This is the bottom half of a 0.15 kg quadcopter's body, and it carries everything else, also in a 0.5 m fall; 100,000 a year. Axes run through the craft's middle, z from the floor, and the top half meets it at z 71. Four drives stand at (±90, ±87) with their base plates at z 68.6: each has screw holes 20.7 mm inboard along its arm, 4.6 either side, and 1.7 mm eyes 3 outboard, 11.8 either side, and a 19.3 mm gear, its pinion and its shaft's head turn below it, down to z 62.9. A 25 x 43 x 8 cell slides in from the rear at z 56, past a door on 2 mm pins at y 26.3, z 52.6. Skid pegs, 5 x 3.4, enter at (±37.4, ±36.5), z 61, and grip 6 mm up. The camera's carrier meets the belly at z 51.5, with hooks at (±9, -21) and screws at (±11, 18). Each arm shows a 27 x 8.4 light 42 mm inboard. The cell's cover rests at z 64.9 and shares four 1.4 mm screws at (±16, ±17.5) with the flight board above it. A switch board lies at z 56.6 on screws at (17.1, 2.1) and (17.1, -8.3); its lever and the camera's socket point down at x 17.7, y 9.5 and -3.8. The top half is held by the drives' 1.7 mm screws, by one on each arm's centre line 83.5 mm inboard, where its boss ends at z 82, and by one 14.2 mm outboard of each drive, at 45° to the axes, which also holds a guard.

The part must locate many things cheaply in one piece, so I mould it in ABS with a 0.9 mm wall and let every feature draw up or down.

Each gear gets a round cup below the arm, 21.4 mm inside, which leaves about 1 mm round the teeth. The drives stand on posts. Pins of 1.5 mm enter their outer eyes, and screws come up through wells beside the arm's centre line.

The cell runs on two rails, ramped toward the door, between walls about 26 mm apart. The door's pins lie in slots that are open upward; side holes would need sliding cores. The skids' sockets are 5.2 x 3.6 mm and go right through their 6 mm bosses, so that barbs can catch on top.

A 0.9 mm lip on half the wall's thickness lines up the top half. The sprue feeds the flat belly, where the camera's carrier hides its mark.

The model, in build123d:

```python
"""Lower shell."""

import math
from bisect import bisect
from functools import cache
from build123d import *

ROTOR_X, ROTOR_Y = 90, 87
ROTORS = {"rear left": (-1, 1, -1, 49.5), "rear right": (1, 1, 1, 137), "front right": (1, -1, -1, 49.5), "front left": (-1, -1, 1, 137)}
ARMS = [Location((sx * ROTOR_X, sy * ROTOR_Y, 0), math.degrees(math.atan2(sy * ROTOR_Y, sx * ROTOR_X))) for sx, sy, _, _ in ROTORS.values()]
PODS = [Location((sx * ROTOR_X, sy * ROTOR_Y, 0), math.degrees(math.atan2(sy, sx))) for sx, sy, _, _ in ROTORS.values()]
SEAM_Z, BELLY_Z, DECK_Z = 71, 51.5, 82.5
WALL = 0.9
RIB = 0.9
LIP_H = 0.9
LIP_INSET = 0.45
WAIST = 33.8
POD_R, POD_SHIFT = 15.5, 1.3
ARM_OUTLINE = [(-92, 17.2), (-80, 12.7), (-65, 9.9), (-50, 8.5), (-32, 7.9), (-20, 8.5), (-11, 11.4), (-4.5, 14.3)]  # along the arm, half width
CROWN = [(0, 94.8), (25, 93.8), (45, 91), (63, 87.8), (80, 85), (95, 83.2), (110, DECK_Z)]  # distance from the middle, height
KEEL = [(0, 48.5), (8, 49), (14, 51.1), (20, 55.4), (26, 59.4), (33, 62.4), (41, 64), (52, 65), (70, 65.5)]  # distance from the centre plane, height
FULLNESS = {1: [(0, 0.95), (60, 0.9), (100, 0.9), (124, 1.6)], -1: [(0, 0.95), (100, 0.95), (124, 1)]}  # how square the shoulders are, along an arm
HOUSING_R, HOUSING_Z, LOBE_R, GRILLE_R = 11.8, 61.5, 4.6, 7.2
HOUSING_ROUND, HOUSING_BLEND = 2, (64.2, 66.9)
SLOT_S, SLOT_PITCH, SLOT_W, SLOT_Z = -13.4, 2.7, 1.2, 70
LENS_S = -42
LENS_L = 27
LENS_W = 8.4
LENS_SEAT_Z = 67
SEAT_S, SEAT_L, SEAT_W, SEAT_Z = -77.5, 26, 9, 61  # the skids' seats
LOWER_RIB_S, LOWER_RIB_Z = -61, 70.6
WAY_W, WAY_Z, WAY_SLOT = 5.6, 68, 1.4  # the ribs' slots, which grip an arm's wires two abreast: off the centre line, floor, width
BAY_X, BAY_FRONT, BAY_REAR, BAY_FLOOR, BAY_ROOF = 13.1, -17.6, 20, 56, 64.9  # 0.9 over the cell is its room to swell
BLOCK_X, BLOCK_Y, BLOCK_W, BLOCK_L, BLOCK_Z = 17.7, 4.3, 9, 29, 52
SPRUE_AT, SPRUE_D = (0, -3), 6
SWITCH_Y, SWITCH_L, PORT_Y, PORT_Z = 9.5, 8.5, -3.8, 56.6
PANEL_AT = (17.1, 2.5)
SHELL_SCREW = (1.7, 6)
MOUNT_SCREW = (1.4, 4)
BOARD_SCREW = (1.4, 12)
PILOT, CLEAR, WELL_D, BOSS_D = 0.8, 0.25, 3.6, 3.2
TIP_S = 14.2
TIP_SEAT = 68.2
ARM_SCREW, ARM_SEAT = (-20.7, 4.6), 67.6  # a pair
ROOT_SCREW_S, ROOT_SEAT, ROOT_JOINT = -83.5, 80.8, 82
MOUNT_SCREWS = [(11, 18), (-11, 18)]
PANEL_SCREWS = [(PANEL_AT[0], 2.1), (PANEL_AT[0], -8.3)]
MODULE = 0.3
PINION_TEETH = 11
GEAR_TEETH = 63
MOTOR_S = -MODULE * (PINION_TEETH + GEAR_TEETH) / 2
PLATE_Z = 68.6
PLATE_T = 1.1
EAR = (3, 11.8)
EAR_PIN = 1.5
SKID_PATH = [(36.5, SEAT_Z), (36.5, 52), (36.6, 38), (36.6, 22), (36.2, 11), (33.5, 5.2), (28, 3.3), (15, 3.5), (0, 3.7)]
SKID_X = [(-10, 42.2), (3, 42.4), (20, 43), (35, 42.7), (50, 40.9), (SEAT_Z, 37.4), (70, 33)]
PEG_W = 5
PEG_T = 3.4
PEG_L = 6
PEG_AT = (SKID_X[-2][1], SKID_PATH[0][0])
DOOR_W = 28
DOOR_TONGUE = 16
DOOR_GAP = 0.2
DOORWAY_Y = 30.4
HINGE_Y, HINGE_Z, PIN_D, PIN_L = 26.3, 52.6, 2, 3
CRADLE_Z = HINGE_Z + PIN_D / 2 + 0.1
BOARD_Z = 71
BOARD_HOLE = (16, 17.5)
MOUNT_T = 1.1
MOUNT_FRONT = -21
HOOK_X = 9
HOOK_W = 4
HOOK_L = 1.6


def curve(table, x):
    """The value at x on a smooth curve through a table, level at both ends."""
    xs = [row[0] for row in table]
    x = min(max(x, xs[0]), xs[-1])
    k = min(bisect(xs, x), len(xs) - 1)
    rates = [0, *((b[1] - a[1]) / (b[0] - a[0]) for a, b in zip(table, table[1:])), 0]
    p, q = (2 * a * b / (a + b) if a * b > 0 else 0 for a, b in (rates[k - 1:k + 1], rates[k:k + 2]))
    h = xs[k] - xs[k - 1]
    t = (x - xs[k - 1]) / h
    return (1 + 2 * t) * (1 - t) ** 2 * table[k - 1][1] + t * t * (3 - 2 * t) * table[k][1] + h * t * (1 - t) * ((1 - t) * p - t * q)


def post(d, z0, z1, at=((0, 0),), draft=0.9, mode=Mode.ADD):
    """Round posts or cored holes, d across at z1 and wider toward z0."""
    height = abs(z1 - z0)
    with Locations(*[Location((x, y, z0), (0 if z1 > z0 else 180, 0, 0)) for x, y in at]):
        if draft:
            Cone(d / 2 + height * math.tan(math.radians(draft)), d / 2, height, align=UP, mode=mode)
        else:
            Cylinder(d / 2, height, align=UP, mode=mode)


def slab(length, width, z0, z1, at=((0, 0),), draft=0.6, mode=Mode.ADD):
    """Ribs, blocks or windows, length by width at z1 and wider toward z0. A third number in a place turns it."""
    grow = 2 * abs(z1 - z0) * math.tan(math.radians(draft))
    ends = [Wire.make_rect(length + more, width + more, Plane.XY.offset(z)) for more, z in ((grow, z0), (0, z1))]
    with Locations(*[Location((x, y, 0), turn[0] if turn else 0) for x, y, *turn in at]):
        add(Solid.make_loft(ends, ruled=True), mode=mode)


def taper(d, z, rise, at=((0, 0),), mode=Mode.SUBTRACT):
    """Lead-ins: cones of 45 degrees, d across at z, that narrow over rise."""
    with Locations(*[Location((x, y, z), (0 if rise > 0 else 180, 0, 0)) for x, y in at]):
        Cone(d / 2, d / 2 - abs(rise), abs(rise), align=UP, mode=mode)


def both(x, y):
    return [(x, y), (x, -y)]


def pair(x, y):
    return [(x, y), (-x, y)]


def corners(x, y):
    return [(x, y), (-x, y), (-x, -y), (x, -y)]


UP = (Align.CENTER, Align.CENTER, Align.MIN)
CUT = Mode.SUBTRACT


@cache
def rim(flank):
    """The seam of the rear right arm, from the middle of a waist to the pod's widest place."""
    frame, side = Plane(ARMS[1]), -1 if flank else 1
    points = [frame.from_local_coords((s, side * w, 0)) for s, w in [*ARM_OUTLINE, (POD_SHIFT, POD_R)]]
    start, way = ((WAIST, 0, 0), (0, 1, 0)) if flank else ((0, WAIST, 0), (1, 0, 0))
    return Edge.make_spline([start, *points], [way, frame.x_dir])


@cache
def station(f):
    """Both seam points and the spine point of the section a fraction f out along the arm."""
    seams, way = [rim(flank) @ f for flank in (0, 1)], Plane(ARMS[1]).x_dir
    lag = (rim(0) @ 0 + rim(1) @ 0).dot(way) / 2 * math.exp(-7 * f) * (1 - f * f)
    return seams, way * ((seams[0] + seams[1]).dot(way) / 2 - lag)


def skin_point(side, flank, f, t):
    """A point of the upper (1) or lower (-1) skin; t runs from the seam over the shoulder to the spine."""
    seams, spine = station(f)
    across = spine - seams[flank]
    root = math.sqrt(across.length)
    lean = 0.55 / root
    p = seams[flank] + across * (lean * t + (1 - lean) * t * t)
    top = curve(CROWN, p.length) if side > 0 else curve(KEEL, p.X)
    rise = 1 - (1 - t) ** (curve(FULLNESS[side], spine.length) * root)
    return Vector(p.X, p.Y, SEAM_Z + (top - SEAM_Z) * rise)


def skin_section(side, f, inset, count=14, step=0.002):
    """One section from seam to seam, moved into the shell by inset."""
    halves, way = [], Plane(ARMS[1]).x_dir
    for flank in (0, 1):
        points = []
        for t in (k / count for k in range(count + 1)):
            p = skin_point(side, flank, f, t)
            if inset:
                along = skin_point(side, flank, min(f + step, 1), t) - skin_point(side, flank, max(f - step, 0), t)
                if f in (0, 1):
                    along = way if f else Vector(1 - flank, flank, 0)
                over = skin_point(side, flank, f, min(t + step, 1)) - skin_point(side, flank, f, max(t - step, 0))
                normal = along.cross(over).normalized()
                p -= normal * math.copysign(inset, normal.Z * side)
                if t == 0:
                    p = Vector(p.X, p.Y, SEAM_Z - side * 0.5)
            points.append(p)
        halves.append(points)
    spine = (halves[0][-1] + halves[1][-1]) / 2
    spine = Vector(0, 0, spine.Z) if f == 0 else Vector(*tuple(station(f)[1])[:2], spine.Z) if f == 1 else spine
    return [Edge.make_spline(points, parameters=list(range(count + 1))) for points in (halves[0][:-1] + [spine], [spine] + halves[1][-2::-1])]


@cache
def skin(side, inset, rows=32):
    """The solid between the seam and the skin: one lofted arm with its revolved end, mirrored four ways."""
    sections = [skin_section(side, round(k / rows - 0.135 * math.sin(2 * math.pi * k / rows), 9), inset) for k in range(rows + 1)]
    faces = list(Shell.make_loft([Wire(edges) for edges in sections]).faces())
    faces.append(Face.revolve(sections[-1][1], 180, Axis(station(1)[1], (0, 0, 1))))
    faces += [face.mirror(Plane.YZ) for face in faces]
    faces += [face.mirror(Plane.XZ) for face in faces]
    level = (sections[0][0] @ 0).Z
    seam = [e for e in Shell(faces).edges() if abs((e @ 0.5).Z - level) < 1e-3 and e.length > 1]
    return Solid(Shell([*faces, Face(Wire(seam))])).fix()


def seam(inset, z, count=40):
    """The seam's outline, moved into the shell by inset, at height z."""
    spot = lambda flank, f: rim(flank) @ f + (rim(flank) % f).cross(Vector(0, 0, 1 - 2 * flank)) * inset + Vector(0, 0, z)
    edges = [Edge.make_spline([spot(flank, k / count) for k in range(count + 1)], parameters=list(range(count + 1))) for flank in (0, 1)]
    edges.append(Edge.make_three_point_arc(edges[0] @ 1, Plane(ARMS[1]).from_local_coords((POD_SHIFT + POD_R - inset, 0, z)), edges[1] @ 1))
    edges += [edge.mirror(Plane.YZ) for edge in edges]
    return Wire(edges + [edge.mirror(Plane.XZ) for edge in edges])


@cache
def seam_step(play):
    """The lip on the lower shell's rim, or with play its rebate in the upper shell's. It stops at the doorway and at the pods' screws."""
    low, high = SEAM_Z - 4 * play, SEAM_Z + LIP_H + 2 * play
    with BuildPart() as step:
        add(Solid.make_loft([seam(LIP_INSET - play, low), seam(LIP_INSET + 0.06 - play, high)], ruled=True))
        extrude(Face(seam(WALL - 0.02 + 8 * play, low - 1)), 4, dir=(0, 0, 1), mode=CUT)
        slab(DOOR_W + 2 - 12 * play, 12, low - 1, high + 1, [(0, WAIST)], draft=0, mode=CUT)
        with Locations(*PODS):
            slab(6, 7 - 12 * play, low - 1, high + 1, [(TIP_S + 1, 0)], draft=0, mode=CUT)
    return step.part


def gear_housing(inset):
    """A cup with a rounded rim that blends into the pod, and the pinion's lobe."""
    r, floor, (low, high) = HOUSING_R - 0.2 - inset, HOUSING_Z + inset, (z + inset / 2 for z in HOUSING_BLEND)
    with BuildPart() as cup:
        with BuildSketch(Plane.XZ) as section:
            with BuildLine():
                Polyline((r + 1.3, high), (r + 1.3, 68), (0, 68), (0, floor), (r, floor), (r + 0.1, low))
                TangentArc((r + 0.1, low), (r + 1.3, high), tangent=(0.1, low - floor))
            make_face()
            fillet(section.vertices().group_by(Axis.Y)[0].sort_by(Axis.X)[-1], HOUSING_ROUND - inset)
        revolve(axis=Axis.Z)
    with BuildPart() as lobe:
        post(2 * (LOBE_R - inset), 68, HOUSING_Z + 0.3 + inset, [(MOTOR_S + 1, 0)], draft=2.5)
        fillet(lobe.edges().group_by(Axis.Z)[0], 1.2 - inset)
    return cup.part + lobe.part


def skid_seat(inset):
    with BuildPart() as seat:
        floor = SEAT_Z + 1.1 * inset
        with BuildSketch(Plane.XY.offset(67)):
            with Locations((SEAT_S, 0)):
                SlotOverall(SEAT_L + 1.5 - 2 * inset, SEAT_W + 1.5 - 2 * inset)
        extrude(amount=-11, taper=7)
        with BuildSketch(Plane.XZ):
            with BuildLine():
                Polyline((-95, floor - 4.5), (-95, 50), (-60, 50), (-60, floor), (-79, floor))
                TangentArc((-79, floor), (-95, floor - 4.5), tangent=(-1, 0))
            make_face()
        extrude(amount=8, both=True, mode=CUT)
        if not inset:
            fillet([e for e in seat.edges() if e.bounding_box().max.Z < floor + 0.1 and abs(e.center().Y) + abs(e.center().X + 79) > 0.1], 1)
    return seat.part


def switch_block(inset):
    with BuildPart() as block:
        with BuildSketch(Plane.XY.offset(62)):
            with Locations((BLOCK_X, BLOCK_Y)):
                RectangleRounded(BLOCK_W + 0.6 - 2 * inset, BLOCK_L + 0.6 - 2 * inset, 2.2 - inset)
        extrude(amount=BLOCK_Z + inset - 62, taper=2)
    return block.part


@cache
def lower_form(inset):
    """The lower shell as one solid: its outside at inset 0, its room at inset WALL."""
    with BuildPart() as form:
        add(skin(-1, inset))
        slab(60, 80, 40, BELLY_Z + inset, draft=0, mode=CUT)
        with Locations(*ARMS):
            add(gear_housing(inset))
            add(skid_seat(inset))
        add(switch_block(inset))
    return form.part


def lens_outline(grow, z):
    with BuildSketch(Plane.XY.offset(z)) as outline:
        with Locations((LENS_S, 0)):
            SlotOverall(LENS_L + 2 * grow, LENS_W + 2 * grow)
    return outline.sketch


@cache
def lower_openings():
    """Everything that is formed from the outside: windows, slots, screw wells and sockets."""
    clear = SHELL_SCREW[0] + CLEAR
    with BuildPart() as arm:
        extrude(lens_outline(0.1, LENS_SEAT_Z + 0.3), -6)
        post(3.4, HOUSING_Z - 1, HOUSING_Z + 1.3, draft=0)
        with BuildSketch(Plane.XY.offset(HOUSING_Z - 1)):
            for middle in (60, 180, 300):
                SlotArc(CenterArc((0, 0), GRILLE_R, middle - 32, 64), 2.6)
            SlotCenterPoint(((MOTOR_S - GRILLE_R) / 2, 0), (MOTOR_S + 0.4, 0), 2.4)
        extrude(amount=2.4)
        for k in (-1, 0, 1):
            s = SLOT_S + k * SLOT_PITCH
            slab(SLOT_W, 6, 64.5, SLOT_Z, both(s, curve(ARM_OUTLINE, s) + 0.9))
        for places, seat, top in ((both(*ARM_SCREW), ARM_SEAT, PLATE_Z), ([(ROOT_SCREW_S, 0)], ROOT_SEAT, ROOT_JOINT)):
            post(WELL_D, 56, seat, places, draft=0.5)
            post(clear, seat - 1, top + 0.3, places, draft=0)
    with BuildPart() as cuts:
        with Locations(*ARMS):
            add(arm.part)
        with Locations(*PODS):
            post(3.8, 63, TIP_SEAT, [(TIP_S, 0)])
            post(clear, TIP_SEAT - 1, SEAM_Z + 1, [(TIP_S, 0)], draft=0)
        slab(PEG_W + 0.2, PEG_T + 0.2, SEAT_Z - 1, SEAT_Z + PEG_L + 0.3, corners(*PEG_AT), draft=0.5)
        post(PILOT * MOUNT_SCREW[0], BELLY_Z - 1, BAY_FLOOR - 1.2, MOUNT_SCREWS, draft=0)  # blind, as the cell lies above
        slab(HOOK_W + 0.4, HOOK_L + MOUNT_T + 0.5, BELLY_Z - 1, BELLY_Z + 1.3, pair(HOOK_X, MOUNT_FRONT + (HOOK_L + MOUNT_T + 0.2) / 2), draft=0)
        slab(2.5, 5.4, BLOCK_Z - 1, BLOCK_Z + 1.3, [(BLOCK_X, SWITCH_Y)], draft=0)
        slab(CAMERA_HEADER[1] + 0.5, CAMERA_HEADER[0] + 0.5, BLOCK_Z - 1, BLOCK_Z + 1.3, [(BLOCK_X, PORT_Y)], draft=0)
        slab(DOOR_W + 2 * DOOR_GAP - 0.2, 12, BELLY_Z - 1, SEAM_Z + 1, [(0, DOORWAY_Y + 6)], draft=0.5)
        slab(DOOR_TONGUE + 2 * DOOR_GAP, 8, BELLY_Z - 1.5, CRADLE_Z + 0.3, [(0, HINGE_Y + 2.6)], draft=0.5)
    return cuts.part


def cradles():
    """The door's pins lie in these slots, which are open upward until the bay's cover shuts them."""
    with BuildPart() as slots:
        with BuildSketch(Plane.YZ):
            with Locations((HINGE_Y, HINGE_Z + 1.55)):
                SlotCenterToCenter(3, PIN_D + 0.2, rotation=90)
        extrude(amount=DOOR_TONGUE / 2 + PIN_L + 0.2, both=True)
    return slots.part


def bay_rails():
    """The two rails that the cell slides in on, ramped toward the door."""
    rear = HINGE_Y - 2
    with BuildPart() as rails:
        slab(RIB, rear - BAY_FRONT, BELLY_Z, BAY_FLOOR, pair(5, (rear + BAY_FRONT) / 2 - 0.3), draft=0.5)
        with BuildSketch(Plane.YZ):
            Polygon((rear - 4, BAY_FLOOR + 0.5), (rear + 1, BAY_FLOOR - 2.5), (rear + 1, BAY_FLOOR + 0.5), align=None)
        extrude(amount=BAY_X, both=True, mode=CUT)
    return rails.part


@cache
def make_lower_shell():
    well_boss, cradle_x = WELL_D + 2 * WALL, DOOR_TONGUE / 2 + 2.1
    with BuildPart() as arm:
        extrude(lens_outline(1.05, LENS_SEAT_Z), -4.2, taper=-0.6)
        post(well_boss, 64, PLATE_Z, both(*ARM_SCREW))
        post(well_boss + 0.15, 56, SEAM_Z + 1, [(ROOT_SCREW_S, 0)], draft=0.5)
        post(3, 64, PLATE_Z, both(*EAR))
        post(EAR_PIN, PLATE_Z - 1, PLATE_Z + PLATE_T - 0.45, both(*EAR), draft=0)
        taper(EAR_PIN, PLATE_Z + PLATE_T - 0.45, 0.35, both(*EAR), Mode.ADD)
        slab(RIB - 0.2, 32, 52, LOWER_RIB_Z, [(LOWER_RIB_S, 0), (ROOT_SCREW_S, 0)], draft=0.5)
        slab(3, WAY_SLOT, LOWER_RIB_Z + 1, WAY_Z, [*both(LOWER_RIB_S, WAY_W), *both(ROOT_SCREW_S, WAY_W)], mode=CUT)
    with BuildPart() as fittings:
        with Locations(*ARMS):
            add(arm.part)
        with Locations(*PODS):
            post(5.3, 64, SEAM_Z + 1, [(TIP_S, 0)])
        slab(PEG_W + 2.1, PEG_T + 2.1, 60, SEAT_Z + PEG_L, corners(*PEG_AT))
        # battery bay: walls, front stop and rails
        slab(RIB, BAY_REAR - BAY_FRONT, BELLY_Z, BAY_FLOOR + 4, pair(BAY_X + RIB / 2, (BAY_REAR + BAY_FRONT) / 2), draft=0.5)
        slab(13, RIB, BELLY_Z, BAY_FLOOR + 7, [(0, BAY_FRONT - RIB / 2 - 0.05)], draft=0.5)
        add(bay_rails())
        post(3.2, BELLY_Z, BAY_FLOOR - 0.2, MOUNT_SCREWS)
        slab(4.4, 4.2, BELLY_Z, CRADLE_Z, pair(cradle_x, HINGE_Y))
        post(3, BELLY_Z, BAY_ROOF, corners(*BOARD_HOLE), draft=0.5)
        slab(2, RIB, BELLY_Z, BAY_FLOOR + 3.8, corners(BAY_X + 1.2, BOARD_HOLE[1] - 0.4))
        # bosses and a rib under the switch board
        post(2.9, BLOCK_Z, PORT_Z, PANEL_SCREWS)
        slab(BLOCK_W, RIB, BLOCK_Z, PORT_Z, [(BLOCK_X, SWITCH_Y + SWITCH_L / 2 + 0.8)])
    with BuildPart() as room:
        add(lower_form(WALL))
        add(fittings.part, mode=CUT)
    with BuildPart() as shell:
        add(lower_form(0))
        add(room.part, mode=CUT)
        add(seam_step(0))
        with Locations(*ARMS):  # tall, so that the upper shell's bosses are short enough to core
            post(well_boss - 0.05, SEAM_Z - 0.2, ROOT_JOINT + 1.2, [(ROOT_SCREW_S, 0)], draft=0.5)
            post(BOSS_D + 0.15, ROOT_JOINT + 2, ROOT_JOINT, [(ROOT_SCREW_S, 0)], draft=2, mode=CUT)
            taper(BOSS_D + 1.4, ROOT_JOINT + 1.3, -0.7, [(ROOT_SCREW_S, 0)])
        slab(4.6, 3, BELLY_Z + 0.4, BELLY_Z - WALL, pair(cradle_x - 0.1, HINGE_Y + 0.25), draft=2)  # the cradles' floors
        post(SPRUE_D, BELLY_Z + 0.4, BELLY_Z - WALL, [SPRUE_AT], draft=2)  # the sprue is cut off here, in the camera mount's hollow
        add(cradles(), mode=CUT)
        post(PILOT * BOARD_SCREW[0], BAY_ROOF + 1, BOARD_Z - BOARD_SCREW[1], corners(*BOARD_HOLE), draft=0, mode=CUT)
        post(PILOT * MOUNT_SCREW[0], PORT_Z + 1, BLOCK_Z + 0.8, PANEL_SCREWS, draft=0, mode=CUT)
        add(lower_openings(), mode=CUT)
    return shell.part


CAMERA_HEADER = (5.5, 3.2, 4.2)

result = make_lower_shell()
```
